Five round push buttons on the face of a toy handset, all the same piece: 500,000 a year. Each works a tactile switch on the circuit board, and the board's top is the datum for heights.

The switch has a body 6 mm square and 3.5 mm high, and a button 3.5 mm in diameter that ends at 9.5 mm. It clicks at 1.6 N after 0.25 mm. Straight above it the case has an 8.7 mm hole. The inner face round the hole is at 15.6 mm, and the outer face at about 18 mm.

The button must be easy to feel, must never hold its switch shut however the case is tightened, and must not fall out when the handset is turned over.

The switch already has a spring and a stroke, so the key only has to reach it. It sits on the switch's button by a socket 3.7 mm wide and 2.5 mm deep, with a lead-in for blind assembly.

A 9.6 mm flange behind the 8.7 mm hole keeps the key in the case. Its top stands at 15.2 mm, 0.4 mm short of the case's inner face. That gap is what stops a tightened case from pressing the switch.

The head is 8.2 mm across, about 0.2 mm clear all round, and ends at 19.3 mm, so it stands a little over 1 mm proud of the face, with a 0.7 mm rounded edge. I mould it in ABS, parted at the flange. A core hole up the middle keeps the thick head from sinking.

The model, in CadQuery:

```python
"""Face key. It sits on its switch, and its flange keeps it in the case.

Heights here count from the seam of the case, 4 mm above the board's top: add 4 to get heights above the board.
Only TACT_H, the end of the switch's button, counts from the board's top already.
"""

import math
import cadquery as cq

DRAFT = 1
PLAY = 0.2
KEY_D = 8.3
KEY_TOP = 15.3
KEY_SEAT = 11.6
KEY_FLANGE = 9.6
TACT_H = 9.5
TACT_BUTTON = 3.5
KEY_FLOAT = 0.4  # between a key's flange and the case, so that no key holds its switch shut
PANEL_Z = -4


def lean(height, angle):
    return abs(height) * math.tan(math.radians(angle))


KEY_SHOULDER = KEY_SEAT - KEY_FLOAT

button = PANEL_Z + TACT_H
key_r = (KEY_D - 0.1) / 2
stem_r = (TACT_BUTTON + 2.2) / 2
socket_r = (TACT_BUTTON + PLAY) / 2
core_r = (TACT_BUTTON - 0.9) / 2

key = (
    cq.Workplane("XZ")
    .polyline([
        # outside, from the top down
        (0, KEY_TOP),
        (key_r, KEY_TOP),
        (key_r + lean(KEY_TOP - KEY_SHOULDER, 0.5), KEY_SHOULDER),
        (KEY_FLANGE / 2, KEY_SHOULDER),
        (KEY_FLANGE / 2, KEY_SHOULDER - 1),
        (stem_r + lean(KEY_SHOULDER - 1 - (button - 2.5), DRAFT), KEY_SHOULDER - 1),
        (stem_r, button - 2.5),
        # inside, from the mouth up
        (socket_r + lean(0.3, 30), button - 2.5),
        (socket_r, button - 2.2),
        (socket_r, button),
        (core_r + lean(KEY_TOP - 1.8 - button, 0.5), button),
        (core_r, KEY_TOP - 1.8),
        (0, KEY_TOP - 1.8),
    ])
    .close()
    .revolve(360, (0, 0, 0), (0, 1, 0))
    .edges(">Z")
    .fillet(0.7)
)

result = key
```
